A driverless truck's electrics are to be wired on the bench and fitted as one unit, on a flat steel bulkhead that also takes their heat. Positions are (x from the centre line, height above the floor), in mm.

- Free area: x ±262, heights 688 to 941, but for a sensor's nut at (-23, 686), which reaches up to 696.
- M5 units, with hole pitches across x high: traction controller (-178, 830), 120 x 160; computer (-10, 875), 136 x 80; safety controller (112, 878), 70 x 86; converter (194, 878), 62 x 86.
- Three contactors at x 78, 134 and 190, height 748: holes 60 apart, upright.
- Two fuses (150, 803) and (-178, 722): holes 96 apart, level.
- Circuit board (-20, 762): M3, 110 x 70.
- The traction controller is 140 wide and the computer 150; the converter ends at x 230.
- All units together: about 6 kg. Indoors, 150 a year.

Heat has to pass from the units' backs into the bulkhead, so the tray is a flat aluminium plate, 6061-T6, left bare. At 506 x 235 mm it fits the free area with at least 4 mm to spare all round.

It is 7.94 mm thick, which gives the M5 screws 7 mm of thread. All 26 unit holes and the board's four M3 holes are tapped in the plate, so nobody needs to reach behind it. The outline is laser cut, and the holes are drilled and tapped.

Four 6.6 mm holes take the M6 screws into the bulkhead. They sit at x -95, in the 23 mm gap between traction controller and computer, and at x 240, beyond the converter. A key reaches them with every unit in place.

The price is that 158 mm of plate at the left, behind the traction controller, isn't clamped. Its heat contact is to be tested.

The model, in CadQuery:

```python
"""Electrics tray."""

import cadquery as cq

T8 = 7.94
CLEAR = {3: 3.4, 4: 4.5, 5: 5.5, 6: 6.6, 8: 9, 10: 11}
SIDES = (-1, 1)
BULKHEAD = 92
TRAY_Z, TRAY_HALF = (705, 935), 250
TRAY_FRONT = BULKHEAD - T8
TRAY_HOLES = [(x, z) for x in (-95, 240) for z in (715, 925)]
TRACTION_DRIVER = (-178, 830, 140, 180, 70, 120, 160)
COMPUTER = (-10, 875, 150, 100, 55, 136, 80)
BOARD = (-20, 762, 120, 80, 1.6, 110, 70)
CONTACTORS, CONTACTOR_HOLES = [(x, 748) for x in (78, 134, 190)], [(0, -30), (0, 30)]
CONTROL_FUSE_AT, STEERING_FUSE_AT, FUSE_HOLES = (150, 803), (-178, 722), [(-48, 0), (48, 0)]
SAFETY = (112, 878, 80, 100, 70, 70, 86)
CONVERTER = (194, 878, 72, 100, 55, 62, 86)


def corners(unit):
    x, z, *_, across, high = unit
    return [(x + i * across / 2, z + j * high / 2) for i in SIDES for j in SIDES]


def around(centres, offsets):
    return [(x + u, y + v) for x, y in centres for u, v in offsets]


TRAY_SCREWS = (
    [p for unit in (TRACTION_DRIVER, COMPUTER, SAFETY, CONVERTER) for p in corners(unit)]
    + around(CONTACTORS, CONTACTOR_HOLES)
    + around([CONTROL_FUSE_AT, STEERING_FUSE_AT], FUSE_HOLES)
)


def make_electrics_tray():
    return (
        cq.Workplane("XY", origin=(-TRAY_HALF - 3, TRAY_FRONT, TRAY_Z[0] - 3))
        .box(2 * TRAY_HALF + 6, T8, TRAY_Z[1] - TRAY_Z[0] + 5, centered=False)
        .edges("|Y")
        .fillet(8)
        .faces("<Y")
        .workplane(origin=(0, 0, 0))
        .pushPoints(TRAY_HOLES)
        .hole(CLEAR[6])
        .pushPoints(TRAY_SCREWS)
        .hole(5)
        .pushPoints(corners(BOARD))
        .hole(3)
    )


result = make_electrics_tray()
```
